A hollow rubber finger needs a housing that grips its neck and seals its air. Datum: z = 0 at the finger's root, x = 0 at the bracket's face, x outward.

- Neck, from below: x 4 to 28, 18 mm wide, corner radii 5 mm inside and 8.5 mm outside, wall 2.5 mm. From z = 4.5 a collar stands out 1.2 mm and is 2.8 mm high.
- Cover, from above: a body 26.8 mm wide reaching x = 30.9, from z = 16 to 27, open to the bracket. Its spigot fills x 6 to 26, 14 mm wide, down to z = 0, and squeezes the neck.
- Two M3 cover screws at x = 19, y = ±10.6, reaching z = 9.8.
- Air fitting, 8.1 mm across, leaves the cover outward at z = 21. This part must pull off downward past it.
- Bracket tongue behind x = 0: 23 mm wide, 8.5 mm high, its two upright edges at x = 0 chamfered 1.5 mm; it should stop any turning.
- Loads: 47 N from air; knocks of 200 N at the outer lower edge.
- 500 a year, for repeated finger changes.

The seal decides most of this part. A 24 x 18 mm window backs the neck, 2 mm outside the spigot, so the 2.5 mm wall is squeezed by 20%. It must be smooth, which is why I mill acetal and do not print it.

Above the window a groove 3 mm high reaches 2 mm outward. That takes the 1.2 mm collar and leaves room for rubber displaced by the spigot.

The cover stops on a floor at z = 16. Screws will come out often, so each goes into a brass insert pressed into a 7 mm deep hole. The holes end 1.5 mm above the groove.

Outside, the block is 31 mm wide, 33 mm deep and 27 mm high, which leaves 3 mm beyond the groove at the outer face. Two ears, 8.3 mm high, straddle the tongue with 0.1 mm a side. A 9 mm notch, open to the top, lets the shell drop past the fitting.

CAD program (build123d, mm):

```python
"""Root shell."""

from build123d import *

MODULE_W = 31
EDGE = 0.4  # broken edges
INSERT_D, INSERT_L = 4, 6  # brass heat-set insert M3
NECK_X0, NECK_X1, NECK_W = 4, 28, 18  # the finger's neck
NECK_R_FLAT, NECK_R_BACK = 5, 8.5  # flatter toward the bracket and rounder outward, so it fits one way only
NECK_H = 4.5
NECK_WALL = 2.5
COLLAR_LAP = 1.2
SQUEEZE = 0.5  # the air seal: the spigot presses the neck's wall against the window by 20%, 12 to 28% with tolerances, however the screws sit
SHELL_D, SHELL_H = 33, 27
SHELL_CORNER, SHELL_BLEND = 3.5, 2
SHELL_BEVEL = 1.2
EAR_D, EAR_H, EAR_CORNER, EAR_ROOT = 5.5, 8.3, 1.5, 1.6
POCKET_X1, POCKET_W, POCKET_R = 31, 27, 3.5  # open toward the bracket, so that the cover can reach it
FLOOR_Z = 16  # the cover stops here, on the floor and its two inserts
SEAT_LAP, SEAT_H = COLLAR_LAP + SQUEEZE + 0.3, 3  # the collar's groove, with room for the rubber that the spigot displaces
WINDOW_LEAD = 0.8
PORT_Z = 21
PORT_CLEAR_D = 9  # open to the top, so that shell and finger drop off past the air fittings
COVER_SCREWS = [(19, -10.6), (19, 10.6)]  # one on each side of the seal, where a driver from above passes the plate that the bracket hangs from
INSERT_HOLE = INSERT_L + 1
FIT = 0.1  # a side, cover in shell and tongue between ears
COVER_H = SHELL_H - FLOOR_Z
AIR_X = (NECK_X0 + NECK_X1) / 2
TONGUE_W = 23
DOWN = (Align.CENTER, Align.CENTER, Align.MAX)


def rounded(corners):
    """A face from corners (x, y, radius)."""
    with BuildSketch() as sketch:
        Polygon(*[corner[:2] for corner in corners], align=None)
        for x, y, radius in corners:
            if radius:
                fillet(sketch.vertices().sort_by_distance((x, y, 0))[0], radius)
    return sketch.sketch


def neck_outline(grow=0):
    """Corners of the finger's neck, grown all round for collar and groove, or shrunk for mouth and spigot."""
    x0, x1, y = NECK_X0 - grow, NECK_X1 + grow, NECK_W / 2 + grow
    return [(x0, -y, NECK_R_FLAT + grow), (x1, -y, NECK_R_BACK + grow), (x1, y, NECK_R_BACK + grow), (x0, y, NECK_R_FLAT + grow)]


def spigot_outline(grow=0):
    return neck_outline(SQUEEZE - NECK_WALL + grow)


def pocket_outline():
    """Corners of the shell's pocket; the two rear ones lie outside the shell."""
    x0, y = -POCKET_R - 1, POCKET_W / 2
    return [(x0, -y, POCKET_R), (POCKET_X1, -y, POCKET_R), (POCKET_X1, y, POCKET_R), (x0, y, POCKET_R)]


def shell_outline():
    """Corners of the shell's foot, with both ears."""
    y, gap = MODULE_W / 2, TONGUE_W / 2 + FIT
    half = [(0, gap, EAR_ROOT), (-EAR_D, gap, 0), (-EAR_D, y - EAR_CORNER, 0), (EAR_CORNER - EAR_D, y, 0), (SHELL_D - SHELL_CORNER, y, SHELL_BLEND), (SHELL_D, y - SHELL_CORNER, SHELL_BLEND)]
    return [(x, -y, r) for x, y, r in half] + half[::-1]


with BuildPart() as shell:
    extrude(rounded(shell_outline()), SHELL_H)
    with Locations((0, 0, EAR_H)):
        Box(EAR_D, MODULE_W, SHELL_H, align=(Align.MAX, Align.CENTER, Align.MIN), mode=Mode.SUBTRACT)
    foot = shell.faces().sort_by(Axis.Z)[0].edges()
    chamfer([e for e in foot if e.center().X > 0.1 or abs(e.center().Y) > MODULE_W / 2 - EAR_CORNER or e.center().X < 0.1 - EAR_D], SHELL_BEVEL)
    extrude(Plane.XY.offset(FLOOR_Z) * rounded(pocket_outline()), COVER_H, mode=Mode.SUBTRACT)
    extrude(rounded(spigot_outline(FIT)), FLOOR_Z, mode=Mode.SUBTRACT)
    chamfer(shell.faces().filter_by(Plane.XY).sort_by_distance((AIR_X, 0, FLOOR_Z))[0].inner_wires()[0].edges(), EDGE)
    extrude(Plane.XY.offset(NECK_H) * rounded(neck_outline(SEAT_LAP)), SEAT_H, mode=Mode.SUBTRACT)
    extrude(rounded(neck_outline()), NECK_H, mode=Mode.SUBTRACT)
    chamfer(shell.faces().sort_by(Axis.Z)[-1].edges(), EDGE)
    chamfer(shell.faces().sort_by(Axis.Z)[0].inner_wires()[0].edges(), WINDOW_LEAD)
    with Locations(*[(x, y, FLOOR_Z) for x, y in COVER_SCREWS]):
        Cylinder(INSERT_D / 2, INSERT_HOLE, align=DOWN, mode=Mode.SUBTRACT)
    with BuildSketch(Plane.YZ.offset(SHELL_D)):
        with Locations((0, SHELL_H)):
            SlotCenterToCenter(2 * (SHELL_H - PORT_Z), PORT_CLEAR_D, rotation=90)
    extrude(amount=POCKET_X1 - SHELL_D, mode=Mode.SUBTRACT)

result = shell.part
```
